- Needed: 80 a year, four to each underwater vehicle.
- Job: joins an upright leg to a ski that is canted 25 degrees about its length.
- Datum: centre of the leg's lower end face, x along the ski.
- Leg: 40 x 20 mm slotted aluminium profile, long side along x, with M5 threads 16 mm deep at x = ±10.
- Ski: flat upper face, passing 18.3 mm below the datum and falling towards the vehicle's centre line. Its 4.5 mm holes are countersunk from the sole, at x = ±21 on the line below the leg's axis. The ski is 8 mm thick and 78 mm wide.
- Load: up to 185 N down the leg, when two legs carry the loaded vehicle on a dock.
- The ski is changed when worn; the foot stays on the leg.
- Salt water, sand, knocks.

This is a wedge with two sets of screws at 25 degrees to each other. Milling it would take an angled set-up, while a PETG print takes the slope for nothing and does not corrode against the leg. It prints on the flat face that meets the leg, and solid, since the screws clamp it and the inserts need full plastic round them.

The footprint is 54 x 24 mm, 7 mm longer than the leg at each end, which makes room for the ski's screws outside the leg's. The height runs from 12.7 mm outboard to 23.4 mm inboard, where the sharp edge is blunted.

The leg screws clamp 6 mm of plastic, with their heads sunk in 9.5 mm bores that the ski then covers. Two M4 inserts stand square to the slope, so the ski comes off without wearing a plastic thread. They hold the 185 x sin 25 = 78 N that tries to slide the ski along the slope. They also hold a larger pull: on a flat dock the ski stands on its inboard edge, 32 mm from the leg's axis and 21 mm beyond the foot's edge, and pries about that edge, which is 12 mm down the slope from the screws. That makes 185 x 21 / 12 = 324 N, or 162 N on each insert. Over the 126 mm2 round an insert 5 mm wide and 8 mm long this is 1.3 MPa, which solid PETG bears easily.

The model, in CadQuery:

```python
"""Ski foot. Wedge between a leg and its canted ski; +y is inboard.

The origin is on the slope, FOOT_H (18.3 mm) straight below the centre of the leg's lower end face; z is up.
"""

from math import cos, radians, sin, tan
import cadquery as cq

CLEAR = {2.5: 2.9, 3: 3.4, 4: 4.5, 5: 5.5, 8: 8.5}
LEAD_IN = 0.5
BOTTOM_Z = 129
CELL = 20
LEG_L = 84
LEG_PLATE_T = 3
LEG_PLATE_R = 3
LEG_Z = BOTTOM_Z - LEG_PLATE_T - LEG_L
LEG_CORES = (-CELL / 2, CELL / 2)
SKI_W = 78
SKI_T = 8
SKI_CANT = 25
SKI_SEAT_Z = SKI_W / 2 * sin(radians(SKI_CANT)) + SKI_T * cos(radians(SKI_CANT))
FOOT_L, FOOT_W, FOOT_H, FOOT_GRIP = 54, 24, LEG_Z - SKI_SEAT_Z, 6
SKI_SCREWS = (-21, 21)


def insert_hole(body, plane, points, d, length):
    seat = cq.Workplane(plane)
    body = body.copyWorkplane(seat).pushPoints(points).hole(d + 1, length)
    return body.copyWorkplane(seat).pushPoints(points).hole(d + 0.4, length + 3)


drop = FOOT_W / 2 * tan(radians(SKI_CANT))
below_slope = (
    cq.Workplane("YZ")
    .polyline([(-FOOT_W, 2 * drop), (-FOOT_W, -2 * drop), (FOOT_W, -2 * drop)])
    .close()
    .extrude(FOOT_L, both=True)
)
part = (
    cq.Workplane("XY", origin=(0, 0, FOOT_H))
    .rect(FOOT_L, FOOT_W)
    .extrude(LEAD_IN - FOOT_H - drop)
    .edges("|Z")
    .fillet(LEG_PLATE_R)
    .cut(below_slope)
)

cores = [(x, 0) for x in LEG_CORES]
part = (
    part.copyWorkplane(cq.Workplane("XY", origin=(0, 0, FOOT_H)))
    .pushPoints(cores)
    .hole(CLEAR[5], FOOT_GRIP)
    .copyWorkplane(cq.Workplane("XY", origin=(0, 0, FOOT_H - FOOT_GRIP)))
    .pushPoints(cores)
    .hole(9.5, FOOT_H)
)

slope = cq.Plane(
    origin=(0, 0, 0),
    xDir=(1, 0, 0),
    normal=(0, -sin(radians(SKI_CANT)), -cos(radians(SKI_CANT))),
)
part = insert_hole(part, slope, [(x, 0) for x in SKI_SCREWS], 4, 8)

result = part
```
